This part carries a 2.4 mm metal pin through the wall of an ultra-high-vacuum chamber and keeps up to 3 kV between the two. Taking the air-side end of the surrounding metal sleeve as datum, the sleeve grips it with a 7.3 mm bore for the first 3 mm inward and widens to 8 mm beyond; a metal cap with a 7.3 mm bore and a 3 mm skirt closes its outer end, adds 4 mm to its length and must stay under a cover 18 mm outward, while a metal screen lies 19.7 mm inward. Both joints must hold vacuum against 1 bar through a 200 °C bake, without rubber or plastic, and the yearly need is 325.

A plain alumina tube does this job: it insulates, gives off almost no gas and stands the furnace heat of brazing. One constant section can be extruded and fired, with no mould for each length.

The outside is then ground to 7.2 mm, because the brazed joints need an even gap of 0.05 mm a side, and a fired surface varies by more than that. Two metallised bands let the braze wet the ceramic under the sleeve and the cap.

The tube is 31 mm long. It stands 13 mm out of the sleeve, and the cap's skirt covers 3 of these, so 10 mm of bare ceramic carries 3 kV, or 0.3 kV/mm. Inward it runs 18 mm and stops 1.7 mm short of the screen. The 3 mm bore leaves 0.3 mm round the pin, which can grow without pressing on the ceramic.

CAD program (FreeCAD, mm):

```python
"""Insulator. z points outward, to the air side; z = 0 lies 2 mm inward of the sleeve's air-side end."""

import FreeCAD as App
import Part
from FreeCAD import Vector

INSULATOR_D, INSULATOR_BORE, INSULATOR_BOTTOM, INSULATOR_TOP = 7.2, 3, -16, 15

bore = INSULATOR_BORE
outside = INSULATOR_D
length = INSULATOR_TOP - INSULATOR_BOTTOM
z = INSULATOR_BOTTOM

body = Part.makeCylinder(outside / 2, length, Vector(0, 0, z))
hole = Part.makeCylinder(bore / 2, length, Vector(0, 0, z))

result = body.cut(hole)
Part.show(result)
```
